An encoder at the back of a servo motor needs a lid that also carries its socket. It must keep out dust and water jets (IP65) and come off for service.

Take the bracket's rear face as z 0 and the shaft's axis as centre, y up. The bracket has a spigot of 51.2 mm, 3.6 mm long, with a 1.5 mm O-ring on a 49 mm groove floor. M3 threads wait at (-16, 26.5) and its quarter turns. The bracket is a casting 15.5 mm long with 1 degree of draft: at this face it is 59.4 mm square, and flutes at the corners leave flats 38.4 mm wide. The heads of tie screws lie sunk in it at (16, 26.5) and its quarter turns. Inside, a cup of 46.2 mm and a board stand up to z 12.2, and leads loop back to z 19.

The socket sits on top, centred at x 9, z 12.7, with a flange of 26.6 × 21.4 mm. Its leads need an opening of 16 × 9 mm. Two 2 mm thread-forming screws reach 4 mm down at (-0.2, 5.4) and (18.2, 20) in x and z; two M2 inserts, 3 × 3 mm, hold the plug at (-1.3, 20.7) and (19.3, 4.7).

Stay within 60 mm square and 30 mm of length. Volume: 40,000 a year.

A closed drum with a socket tower has too many faces to machine cheaply, and carries little load. I mould it in flame-retardant PBT with 30 percent glass, pulled along the axis, with one slide for the tower's top, port and screw holes.

The drum is 55.5 mm outside with walls of about 2 mm, and 24 mm long, which leaves 3 mm behind the looped leads. The 51.4 mm bore squeezes the O-ring by a fifth. On its groove the ring measures 52 mm, so the mouth opens to 52.4 mm and tapers in at 20 degrees over 1.4 mm; the ring rides in without being cut.

Four ears, 3.5 mm thick, take the M3 screws outside the seal. The tower's top lies 29.6 mm above the axis, just inside the square. Left solid, the tower would be about 6 mm thick behind the port against walls of 2 mm, and nearly as thick before it and at its inner end, over the axis; it would sink under the socket's seal. So I core all three sides. A pocket 4 mm deep from the rear steps round the screw hole, and leaves 1.6 to 2.2 mm to the port, the drum, the top, the side and both holes. One 3 mm deep from the front leaves 3.2 mm to the port. At the inner end the slide forms a slot 3.5 mm deep, just outside the seal, with 2 mm of plastic under it, thinning to 0.8 mm along one edge, where the rib inside ends.

One socket screw stands almost over the axis, where its 4.6 mm pilot hole would break into the room. A rib inside keeps 0.8 mm of plastic under it.

The two insert holes are 2.7 mm wide, and the inserts are set hot, so that they melt in 0.15 mm all round. In holes of 3 mm, as wide as the inserts, the knurls would find no plastic to grip and the plug would not hold.

The model, in CadQuery:

```python
"""Encoder cover."""

import math
import cadquery as cq

SIDE = 60
WING = 19.5  # half the width of a flat; the corner flutes take the rest
REAR_L = 15.5
COVER_L = 24
LEAD = 0.5  # lead-in chamfer
BREAK = 0.3
COVER_SPIGOT_L = 3.6
COVER_LEAD, COVER_LEAD_ANGLE = 1.4, 20  # the cover's mouth rides up the greased O-ring
DRAFT = 1
STOCK = 0.6  # on the machined faces of the castings
SCREW_X, SCREW_Y = 16, 26.5
SCREW_HOLE = 3.4
COVER_BORE = 51.4
DRUM_D, COVER_WALL, DRUM_R = 55.5, 2, 1.5
EAR_T, EAR_W, EAR_L, EAR_R = 3.5, 7, 13, 1.2
TOWER_X, TOWER_Y, TOWER_Z, TOWER_FOOT = (-4.3, 20.8), 29.6, (2, 23.4), 14
LUG_X, LUG_H, LUG_L = (16.8, 22), 4, 5.5
TOWER_POCKET_X, TOWER_POCKET_Y, TOWER_POCKET_L, TOWER_POCKET_R = (5, 19.2), (22, 28.4), 3, 2.8
REAR_CORE_X, REAR_CORE_Y, REAR_CORE_Z, REAR_CORE_D = (2, 15.6, 18.6), (28, 23.2), 19.4, 54  # it steps down under the rear screw hole
PORT_DEPTH, PILOT_DEPTH = 12, 4.6
COVER_RIB_X, COVER_RIB_Y, COVER_RIB_Z = (-3.4, 1.8), 24, 3.8  # a rib inside keeps the inner screw hole blind
PORT = (16, 9, 3)  # the opening under the socket: length, width, corner radius
SLOT, SLOT_X, SLOT_DEPTH = (1.4, 8.5, 0.5), -2.2, 3.5  # cores out the tower at the port's inner end, outside the socket's seal
SIGNAL_X, SIGNAL_Z = 9, 12.7  # its middle, on the cover
SIGNAL_SCREW_AT, SIGNAL_INSERT_AT = (9.2, 7.3), (10.3, 8)
INSERT_HOLE, INSERT_L = 2.7, 3  # the knurled inserts are 3 wide, and are set hot
QUARTERS = (0, 90, 180, 270)


def turn(x, y, angle):
    a = math.radians(angle)
    return x * math.cos(a) - y * math.sin(a), x * math.sin(a) + y * math.cos(a)


def lean(height):
    """How far a drafted wall of that height leans in."""
    return height * math.tan(math.radians(DRAFT))


def diagonal(at, hand=1):
    return [(at[0], hand * at[1]), (-at[0], -hand * at[1])]


def facing_down(z):
    return cq.Plane(origin=(0, 0, z), xDir=(1, 0, 0), normal=(0, 0, -1))


def rounded_rect(width, length, radius, at=(0, 0)):
    return cq.Sketch().push([at]).rect(width, length).reset().vertices().fillet(radius)


COVER_POINTS = [turn(-SCREW_X, SCREW_Y, a) for a in QUARTERS]

TOWER_TOP = cq.Plane(origin=(SIGNAL_X, TOWER_Y, SIGNAL_Z), xDir=(-1, 0, 0), normal=(0, 1, 0))
SIGNAL_PILOT = 1.7
COVER_MOUTH = COVER_BORE + 2 * COVER_LEAD * math.tan(math.radians(COVER_LEAD_ANGLE))
COVER_ROOM = [  # (diameter, z) corners
    (0, 0), (COVER_MOUTH, 0), (COVER_BORE, COVER_LEAD), (COVER_BORE, COVER_SPIGOT_L - BREAK),
    (COVER_BORE - 2 * lean(COVER_L - COVER_WALL - COVER_SPIGOT_L), COVER_L - COVER_WALL), (0, COVER_L - COVER_WALL),
]


def cover_room():
    room = (
        cq.Workplane("XZ")
        .polyline([(d / 2, z) for d, z in COVER_ROOM])
        .close()
        .revolve(360, (0, 0, 0), (0, 1, 0))
        .faces(">Z")
        .edges()
        .fillet(COVER_WALL / 2)
    )
    rib_at = (sum(COVER_RIB_X) / 2, -(COVER_RIB_Y + TOWER_Y) / 2)
    rib = (
        cq.Workplane(facing_down(COVER_L - COVER_WALL))
        .placeSketch(rounded_rect(COVER_RIB_X[1] - COVER_RIB_X[0], TOWER_Y - COVER_RIB_Y, LEAD, rib_at))
        .extrude(COVER_L - COVER_WALL - COVER_RIB_Z, taper=0.6 * DRAFT)
    )
    return room.cut(rib)


def tower_pocket():
    """Cores out the tower before the port, behind the head of a tie screw."""
    width = TOWER_POCKET_X[1] - TOWER_POCKET_X[0]
    pocket = (
        cq.Workplane("XY", origin=(sum(TOWER_POCKET_X) / 2, sum(TOWER_POCKET_Y) / 2, TOWER_Z[0]))
        .rect(width, TOWER_POCKET_Y[1] - TOWER_POCKET_Y[0])
        .extrude(TOWER_POCKET_L)
        .edges("|Z")
        .fillet(TOWER_POCKET_R)
    )
    lug = cq.Workplane("XY", origin=(LUG_X[0], TOWER_Y - LUG_H, TOWER_Z[0])).box(
        width, LUG_H, TOWER_POCKET_L, centered=False
    )
    drum = cq.Workplane("XY", origin=(0, 0, TOWER_Z[0])).circle(DRUM_D / 2).extrude(TOWER_POCKET_L)
    return pocket.cut(lug).cut(drum)


def rear_core():
    """Cores out the tower behind the port, from the rear."""
    (left, step, right), (top, under) = REAR_CORE_X, REAR_CORE_Y
    plan = (
        cq.Sketch()
        .polygon([(left, -top), (step, -top), (step, -under), (right, -under), (right, 0), (left, 0), (left, -top)])
        .circle(REAR_CORE_D / 2, mode="s")
        .vertices()
        .fillet(BREAK)
    )
    return cq.Workplane(facing_down(COVER_L)).placeSketch(plan).extrude(COVER_L - REAR_CORE_Z, taper=DRAFT)


flat, wing = [v - lean(REAR_L + STOCK) for v in (SIDE / 2, WING)]  # the ears follow the bracket
cover = (
    cq.Workplane("XY")
    .circle(DRUM_D / 2)
    .extrude(TOWER_Z[0])
    .faces(">Z")
    .workplane()
    .circle(DRUM_D / 2)
    .extrude(COVER_L - TOWER_Z[0], taper=DRAFT)
    .faces(">Z")
    .edges()
    .fillet(DRUM_R)
)

ear = (
    cq.Workplane("XY")
    .placeSketch(rounded_rect(EAR_W, EAR_L, EAR_R, (EAR_W / 2 - wing, flat - EAR_L / 2)))
    .extrude(EAR_T, taper=DRAFT)
)
for a in QUARTERS:
    cover = cover.union(ear.rotate((0, 0, 0), (0, 0, 1), a))

taper = lean(TOWER_Z[1] - TOWER_Z[0])
tower = (
    cq.Workplane("XZ", origin=(0, TOWER_Y, 0))
    .polyline([
        (TOWER_X[0], TOWER_Z[0]), (TOWER_X[1], TOWER_Z[0]),
        (TOWER_X[1] - taper, TOWER_Z[1]), (TOWER_X[0] + taper, TOWER_Z[1]),
    ])
    .close()
    .extrude(TOWER_Y - TOWER_FOOT)
)
lug = cq.Workplane("XY", origin=(LUG_X[0], TOWER_Y - LUG_H, TOWER_Z[0])).box(
    LUG_X[1] - LUG_X[0], LUG_H, LUG_L, centered=False
)
cover = cover.union(tower).union(lug)
cover = cover.cut(tower_pocket()).cut(rear_core()).cut(cover_room())

port = (
    cq.Workplane("XZ", origin=(SIGNAL_X, TOWER_Y, SIGNAL_Z))
    .placeSketch(rounded_rect(*PORT))
    .extrude(PORT_DEPTH, taper=DRAFT)
)
slot = (
    cq.Workplane("XZ", origin=(SLOT_X, TOWER_Y, SIGNAL_Z))
    .placeSketch(rounded_rect(*SLOT))
    .extrude(SLOT_DEPTH, taper=DRAFT)
)
cover = cover.cut(port).cut(slot)

pilot = cq.Solid.makeCone(
    SIGNAL_PILOT / 2, SIGNAL_PILOT / 2 - 0.05, PILOT_DEPTH, cq.Vector(0, 0, 0), cq.Vector(0, 0, -1)
)
pilots = (
    cq.Workplane(TOWER_TOP)
    .pushPoints(diagonal(SIGNAL_SCREW_AT, -1))
    .eachpoint(lambda loc: pilot.moved(loc), True)
)
inserts = (
    cq.Workplane(TOWER_TOP)
    .pushPoints(diagonal(SIGNAL_INSERT_AT))
    .circle(INSERT_HOLE / 2)
    .extrude(-INSERT_L)
)
screws = cq.Workplane("XY").pushPoints(COVER_POINTS).circle(SCREW_HOLE / 2).extrude(EAR_T)

result = cover.cut(pilots).cut(inserts).cut(screws)
```
